Plastic covers, 3 mm ABS, hang on an aluminium frame and need fixing points that can't be seen from outside. Design the piece that joins a cover's inner face to the frame.

At every point a vertical M5 screw, 25 mm long with a 10 mm washer, clamps the piece to horizontal frame sheet, 3 mm thick at four points and 5.3 mm at the other four, with a self-clinching nut, 2 mm high, on its far side. The screw's axis is 29 mm from the cover's inner face, which is practically flat there. At the tightest place a recess leaves 17 mm of height above the plate; it reaches 20 mm in from the cover's inner face.

The piece carries no machine load: a side cover weighs about 1.1 kg and has four fixings. Formed covers vary by a few tenths of a millimetre, and the piece should absorb that. Eight per machine, 1,200 a year.

ABS on ABS can be joined with solvent cement, which leaves no mark outside, so the block is ABS too. I cut it from 15 mm plate. That fits under the recess and gives a bonding face of 26 × 15 mm. Washer and screw head rise to 21 mm, but the washer's edge is 24 mm from the cover, so they pass 4 mm behind the recess. At 1,200 a year a mould for so plain a shape isn't worth having.

The block is 40 mm long: 29 mm from the screw to the cover, and 11 mm beyond it, which supports the washer all round. The two inner corners are rounded to R10.

The screw passes through a drilled 5.5 mm hole. With 15 mm of block, a washer and 5.3 mm of sheet, the 25 mm screw still reaches through its nut.

The covers' variation is taken up in bonding: with the block screwed to the frame, the cover is cemented to it in its final position. The frame is the jig. Solvent cement doesn't bridge a gap of a few tenths, so the block is slid against the cover before its screw is tightened, for which the hole gives 0.25 mm each way, and a clamp presses the two together until the cement has set.

CAD program (FreeCAD, mm):

```python
"""Cover block. Cemented inside a cover, with the frame as its jig."""

import FreeCAD as App
import Part
from FreeCAD import Vector

CLEAR = {3: 3.4, 4: 4.5, 5: 5.5, 8: 9, 12: 13}  # clearance holes
BLOCK_W = 26
BLOCK_L = 40
BLOCK_H = 15
BLOCK_REACH = 29
UP = Vector(0, 0, 1)


def drill(part, d, places, depth=8):
    """Plain holes in the part being built, depth to each side of their places."""
    for place in places:
        part = part.cut(Part.makeCylinder(d / 2, 2 * depth, place - UP * depth, UP))
    return part


block = Part.makeBox(BLOCK_W, BLOCK_L, BLOCK_H, Vector(-BLOCK_W / 2, BLOCK_REACH - BLOCK_L, 0))
corners = [
    e for e in block.Edges
    if abs(e.CenterOfMass.y - (BLOCK_REACH - BLOCK_L)) < 0.001
    and abs(abs(e.CenterOfMass.x) - BLOCK_W / 2) < 0.001
]
block = block.makeFillet(10, corners)
block = drill(block, CLEAR[5], [Vector(0, 0, 0)], BLOCK_H)

result = block
Part.show(result)
```
